A wrist joint's output angle has to be read at the far end of its motor. This part carries it there, through the spinning rotor, and lets the wires pass inside. Heights are from the floor of the output flange's recess, which is 31 mm across and 1.5 deep, with four M2.5 screws coming up through it on a 26 circle.

- Round the foot spins a recess 32.5 across; screw heads hang in it down to 8.
- Rotor bore: 22 across, from 10.5 to 113.5, at 3,600 rpm.
- Code ring: bore 20, back face at 115, with an M3 set screw at 118.9. It must not slip round.
- Ball bearing: 20 × 27 × 4, from 122 to 126. Its centre may be 0.07 off the flange's.
- A plastic liner, 17.1 across, is pressed 12 deep into the end at 127.6.

Wires need a 16 mm way. 1,200 a year.

Between a 16 mm way and a 22 mm rotor bore there is little room for metal, so I use 7075-T6, turned in one chucking so that foot and tail run true. The long part is 20.8 outside and 16.5 inside: a wall of 2.15, and 0.6 clear of the rotor.

The foot is 30.98 across and 6.5 thick. It centres in the flange's recess, takes four M2.5 threads, and stays 1.5 below the spinning screw heads.

At 115 the tube steps down to 19.99, which gives the code ring its shoulder and the bearing its seat. A flat 0.5 deep under the set screw stops the ring from turning; 1 mm of wall is left beneath it. The last 13 mm is bored to 17 for the liner.

If the bearing sits 0.07 off centre, the tube bends like a cantilever 117.5 long, and the side load is only about 50 N.

CAD program (CadQuery, mm):

```python
"""Small output tube. The foot stands on the floor of the flange's recess at z = -10.5, so heights from that floor are z + 10.5."""

import math
import cadquery as cq

EDGE = 0.5  # lead-in chamfer
CLOSE = 0.02  # play of what centres a gear or a code ring: g5 in a fine-bored H6, so that it always goes together
SNUG = 0.01  # play of a shaft's nose and an output tube's tail
FOOT_SCREWS = 4
FOOT_THICK = 6.5
RING_WEB = 1.5
SET_FLAT_DEEP, SET_FLAT_LONG = 0.5, 5  # on the output tube, under the set screw: it keeps a code ring from turning
LINER_GRIP = 12

foot_z, code_z, tube_end = -10.5, 106, 117.1
hub_d = 28
tube_d, tube_bore, tube_seat = 20.8, 17, 20
foot_d, foot_pcd, foot_screw = 31, 26, 2.5


def chamfered(corners):
    """A half section from corners (r, z) or (r, z, chamfer)."""
    points = []
    for before, (r, z, *size), after in zip(corners[-1:] + corners, corners, corners[1:] + corners[:1]):
        if size:
            for other in (before, after):
                step = size[0] / math.hypot(other[0] - r, other[1] - z)
                points.append((r + (other[0] - r) * step, z + (other[1] - z) * step))
        else:
            points.append((r, z))
    return points


def output_tube_section():
    """It brings the output's angle back to the reading board, and keeps the harness off the rotor. Its foot is piloted and screwed in the flange, and its tail runs in a bearing beside the code ring."""
    way = (tube_bore - 0.5) / 2  # the harness's way through flange and output tube
    bore, outside, foot, seat = tube_bore / 2, tube_d / 2, (foot_d - CLOSE) / 2, (tube_seat - SNUG) / 2
    shoulder, ring, step = foot_z + FOOT_THICK, code_z - RING_WEB, tube_end - LINER_GRIP - 1
    return chamfered([(way, foot_z, 0.4), (foot, foot_z, 0.4), (foot, shoulder, 0.3), (outside, shoulder, EDGE), (outside, ring), (seat, ring),
                      (seat, tube_end, 0.3), (bore, tube_end, 0.3), (bore, step), (way, step)])


# The flat that a code ring's set screw bears on
set_flat = (
    cq.Workplane("XY", origin=(-(tube_seat / 2 - SET_FLAT_DEEP), 0, code_z + 2.4))
    .box(2 * SET_FLAT_DEEP, hub_d, SET_FLAT_LONG)
    .translate((-SET_FLAT_DEEP, 0, 0))
)

result = (
    cq.Workplane("XZ")
    .polyline(output_tube_section())
    .close()
    .revolve(360, (0, 0), (0, 1))
    .copyWorkplane(cq.Workplane("XY", origin=(0, 0, foot_z)))
    .polarArray(foot_pcd / 2, 45, 360, FOOT_SCREWS)
    .circle(foot_screw / 2)
    .cutThruAll()
    .cut(set_flat)
)
```
